Something must close the clamp of a curling head with at least 120 N mm about its hinge, yet ask no more than 350 N mm when the clamp is held 20° open. Measured from the centre of the 3 mm hinge pin, the fixed base offers an open-topped trough 10.7 mm across, its axis 2 mm outward and parallel to the pin, and a vertical hole 1.8 mm wide from 8 to 10.5 mm below, 2.4 mm inward and 5.9 mm to one side; the moving lever, 14 mm wide inside, offers its smooth plastic underside about 14 mm outward and 3.5 mm above when shut, with a rib hanging from it 2.9 to 4.5 mm to either side. Air near it can reach 130 °C, and 100,000 are needed yearly.

The trough and the pin suit a torsion coil with the pin through its bore. Stainless spring steel 301, coiled on a wire former, resists damp and heat.

The wire is 1.5 mm on a 9 mm mean diameter, index 6, with 7.3 turns: 187,000 × 1.5⁴ / (64 × 9 × 7.3) ≈ 225 N mm per radian, or 3.9 per degree. Fitted, it is wound 54° at 14° of opening, which puts about 175 N mm on the shut lever and 280 N mm on the open one. The wire then sees some 810 MPa.

Opening winds the coil tighter, the better direction for a bent wire. Its bore still clears the pin by about 0.3 mm.

One straight 10 mm leg drops into the base's hole. The other ends in a bend of 3.5 mm radius, so that a round heel, not a cut end, slides on the lever's plastic.

The model, in FreeCAD:

```python
"""Torsion spring, drawn as fitted with the clamp 14° open, 54° tighter than it is made:
released, its coil has 7.16 turns on a 9.2 mm mean diameter.

Its coil rises along z from the short leg. The origin is on the coil's axis, with y up and
x inward; the hinge pin's centre is at (1.95, 0.3, 5.9).
"""

import FreeCAD as App
import Part
from FreeCAD import Vector

WIRE = 1.5
COIL_R = 4.5
COIL_PITCH = 1.55
COILS = 7
FIXED_LEG, LEVER_LEG, LEG_DROP = 10, 10, 21
HEEL_R, HEEL_ANGLE, TOE_L = 3.5, 40, 3  # the long leg slides on the lever's roof with a round heel
COIL_TURN = 360 * COILS + 90 + LEG_DROP
COIL_L = COIL_PITCH * COIL_TURN / 360
HEEL = App.Placement(Vector(0, 0, 0), App.Rotation(Vector(0, 0, 1), COIL_TURN)) * App.Placement(
    Vector(COIL_R - HEEL_R, LEVER_LEG, COIL_L), App.Rotation()
)  # the centre of its bend

profile = Part.makeCircle(WIRE / 2)
profile.Placement = App.Placement(Vector(COIL_R, 0, 0), App.Rotation(Vector(1, 0, 0), 90))
helix = Part.Wire(Part.makeHelix(COIL_PITCH, COIL_L, COIL_R).Edges)
coil = helix.makePipeShell([Part.Wire([profile])], True, True)
ends = sorted(coil.Faces, key=lambda face: face.CenterOfMass.z)
first = ends[0]
last = ends[-1]

fixed_leg = first.extrude(Vector(0, -FIXED_LEG, 0))
lever_run = HEEL.Rotation.multVec(Vector(0, LEVER_LEG, 0))
lever_leg = last.extrude(lever_run)

heel = last.translated(lever_run).revolve(HEEL.Base, Vector(0, 0, 1), HEEL_ANGLE)

toe = Part.makeCylinder(WIRE / 2, TOE_L)
toe.Placement = (
    HEEL
    * App.Placement(Vector(0, 0, 0), App.Rotation(Vector(0, 0, 1), HEEL_ANGLE))
    * App.Placement(Vector(HEEL_R, 0, 0), App.Rotation(Vector(1, 0, 0), -90))
)

result = coil.fuse(fixed_leg).fuse(lever_leg).fuse(heel).fuse(toe).removeSplitter()
Part.show(result)
```
